- Stands on top of a mower's frame tube at the front, one on each side. It holds the front hood and an outer bracket for lamps or tools.
- Datum: the tube's top, at its outer face. The tube is 40 × 40 × 3 mm, its corners rounded to 6 mm. The hood's 2 mm side lies flat against the post in that plane.
- Hood screw: M8 × 12, 16 mm above the datum.
- Bracket bolt: M12, straight above it, 60 mm from the datum.
- The bracket carries 10 kg at a point 118 mm above its bolt and 98 mm ahead of it. Taken at three times its weight, that is 300 N, in the worst case sideways.
- 600 a year; outdoors, with knocks from branches.

Sideways load bends this post like a flagpole, so it is widest at the tube: 90 mm at the foot and 50 mm at the top, 79 mm high. It is laser-cut from 8 mm S235 and welded flush with the tube's outer face, so the hood lies flat on it. The tube's round corner leaves a groove under the foot's outer edge; the weld fills it and is ground flush.

The post's weak section is at the M12 hole, where about 46 mm of width is left. There 300 N × 118 mm = 35 N·m on 490 mm³ gives 72 MPa, and the twist from the 98 mm adds about 30 MPa of shear. At the foot it is 300 × 178 = 53 N·m on 960 mm³, or 56 MPa. The tube below is weaker than the post: its top and side walls, 3 mm thick, take half each, and 27 N·m on 90 × 3² / 6 = 135 mm³ gives about 200 MPa, against a yield strength of 235 MPa.

Eight millimetres also holds the M8 thread directly, one diameter deep. The M12 bolt passes through a 13.5 mm hole into a nut welded behind, so nobody has to reach under the hood with a spanner.

CAD program (OpenSCAD, mm):

```openscad
// Ear post. Takes the screw of the front hood (the nose) and the bolt of the outer bracket (the ear).
//
// Drawn where it stands on the mower: x forward, z up from the ground, the tube's top at z = 445.
// y = 0 is the middle of the plate, so its outer face lies 4 mm from there.

$fn = 96;

PLATE = 8;
CLEAR_12 = 13.5;  // ISO 273 hole
FRAME_TOP = 445;
NOSE_SCREW = [588, 461];
EAR_BOLT = [588, 505];

x = EAR_BOLT[0];
top = EAR_BOLT[1] + 19;

// The plate's outline: round corners at the top, sharp ones on the tube.
module outline(r) {
    hull() {
        offset(r = r) offset(delta = -r)
            polygon([[x - 45, FRAME_TOP], [x + 45, FRAME_TOP], [x + 25, top], [x - 25, top]]);
        polygon([[x - 45, FRAME_TOP], [x + 45, FRAME_TOP], [x, top]]);
    }
}

module post() {
    rotate([90, 0, 0])
        linear_extrude(height = PLATE, center = true)
            difference() {
                outline(10);
                translate(NOSE_SCREW) circle(d = 8);
                translate(EAR_BOLT) circle(d = CLEAR_12);
            }
}

post();
```
